Bottom of a small removable battery pack, two packs a hand, 600 a year. Take the middle of the pack's underside as datum, x along its short side.

The shell above has a recess of 41.2 × 45.6 mm, 0.9 mm deep, with 1.5 mm corners and a narrow ledge, and this part closes it flush. A flat cell of 30 × 43 × 6.5 mm lies on it, centred on x = −4.8. Two gilt studs, 2 mm in diameter with 3.5 mm heads 0.5 mm thick, stand at x = 13.6, y = ±5; spring pins in the holder press on their heads from below. The holder also has a tapered peg at x = 13.6, y = 0, 2.6 mm thick at its root and 2.2 mm high. The pack must drop over it one way round and be held off when reversed. The shell's ceiling is 8.1 mm above the datum, and the cell must stay sealed from the peg's side.

The recess gives the plate: 41.0 × 45.4 mm and 0.9 mm thick, 0.1 mm free all round for glue. At 600 a year with bosses of different heights I sinter it from nylon, like any small lid that carries little load.

A 0.9 mm plate can't hold a stud upright against a spring pin, so each stud stands in a boss 4.5 mm across and 2 mm high. Its hole is 2.1 mm, with a counterbore 0.5 mm deep that lets the head lie flush with the underside.

Between the studs a taller boss, 3.3 mm high, takes the holder's peg in a 2.9 mm hole with a chamfered mouth. The hole is 2.5 mm deep and closed on top by 0.8 mm, so dirt can't reach the cell. There is no such hole at the other end: a reversed pack lands on the peg and stands 2.2 mm off. All three bosses stay more than 1 mm clear of the cell.

The model, in OpenSCAD:

```openscad
// Pack floor. The middle of the pack's underside lies at x = 15, y = 0, z = 38 (PACK_SHIFT, PACK_Z).

$fn = 96;
eps = 0.01;

PACK_SHIFT = 15;
PACK_W = 43;
PACK_L = 52;
PACK_Z = 38;
PACK_WALL = 0.9;
PACK_END = 3.2;
PEG_D = 2.6;
PEG_H = 2.2;
STUD_X = 28.6;
STUD_Y = 5;
SIDES = [1, -1];

module oblong(width, height, radius) {
    offset(r = radius)
        square([width - 2 * radius, height - 2 * radius], center = true);
}

module rod(d, length) {
    cylinder(d = d, h = length);
}

// A hole, with a 90 degree countersink or lead-in of the diameter mouth.
module bore(d, depth, mouth = 0) {
    translate([0, 0, -eps])
        cylinder(d = d, h = depth + eps);
    if (mouth > 0)
        translate([0, 0, -eps])
            cylinder(r1 = mouth / 2 + eps, r2 = d / 2, h = (mouth - d) / 2 + eps);
}

module pack_floor_plan(grow = 0) {
    translate([PACK_SHIFT, 0])
        oblong(PACK_W - 1.8 + 2 * grow, PACK_L - 2 * PACK_END + 2 * grow, 1.5 + grow);
}

STUD_D = 2;
STUD_HEAD_D = 3.5;
STUD_HEAD_T = 0.5;

module pack_floor() {
    difference() {
        union() {
            linear_extrude(PACK_WALL)
                pack_floor_plan(-0.1);
            for (side = SIDES)
                translate([STUD_X, side * STUD_Y, 0])
                    rod(STUD_HEAD_D + 1, 2);
            translate([STUD_X, 0, 0])
                rod(PEG_D + 2, PEG_H + 1.1);
        }
        for (side = SIDES)
            translate([STUD_X, side * STUD_Y, 0]) {
                bore(STUD_D + 0.1, 2 + eps);
                bore(STUD_HEAD_D + 0.2, STUD_HEAD_T);
            }
        translate([STUD_X, 0, 0])
            bore(PEG_D + 0.3, PEG_H + 0.3, PEG_D + 1.1);
    }
}

translate([0, 0, PACK_Z])
    pack_floor();
```
